Steel oil pipes run along the beams of a furnace's fixed frame. Each is held by two-part plastic clamps, and each clamp needs a seat on its beam.

- Beam: flat mild steel face, painted after all welding. Take it as the datum.
- Pipe: 22 mm outside, 16 mm bore, its axis 40 mm from the beam.
- Clamp: 30 mm along the pipe, 70 mm across it; its flat base lies 24 mm from the pipe's axis.
- Two M10 × 70 bolts, 45 mm apart across the pipe, pass an 8 mm cover and 48 mm of clamp before they reach the seat.
- Load: a jerk of 2.2 kN along the pipe (110 bar on its bore).
- Surroundings: heat, dust and sparks.
- Six on each furnace, 360 a year.

The seat has to fill the 16 mm between beam and clamp, and hold two bolts. A solid block does both, so I saw it from S235 flat bar, which welds to the beam and is painted with it.

- **Outline:** 30 × 70, the clamp's own base, so the clamp is supported everywhere.
- **Thickness:** 40 − 24 = 16 mm.
- **Threads:** two M10 right through, 45 apart. The bolts reach 70 − 56 = 14 mm in, so they engage well and stop 2 mm short of the beam.
- **Strength:** 2.2 kN at 40 mm is 88 Nm at the weld. Less the two holes, the 30 mm deep section sees about 12 MPa.

Drilling and tapping in a jig keeps the bolt spacing right, and the clamp is closed from one side, without loose nuts.

The model, in build123d:

```python
"""Clamp foot."""

from build123d import *

CHANNEL_200 = (75, 200, 9)
BASE_REAR = -740
OIL_Y = -714
OIL_CLAMP = (30, 70, 24)
OIL_CLAMP_BOLTS = 45
CLAMP_FOOT_T = BASE_REAR + CHANNEL_200[0] - CHANNEL_200[2] - OIL_Y - OIL_CLAMP[2]


def spread(count, pitch):
    return [(k - (count - 1) / 2) * pitch for k in range(count)]


def plate(wide, high, thick, holes=(), corner=0):
    """A rectangular plate centred on z, from z = 0 up; holes: (x, y, d)."""
    with BuildPart() as flat:
        with BuildSketch():
            RectangleRounded(wide, high, corner) if corner else Rectangle(wide, high)
            for x, y, d in holes:
                with Locations((x, y)):
                    Circle(d / 2, mode=Mode.SUBTRACT)
        extrude(amount=thick)
    return flat.part


CLAMP_FOOT_HOLES = [(0, y, 10) for y in spread(2, OIL_CLAMP_BOLTS)]

result = plate(*OIL_CLAMP[:2], CLAMP_FOOT_T, CLAMP_FOOT_HOLES)
```
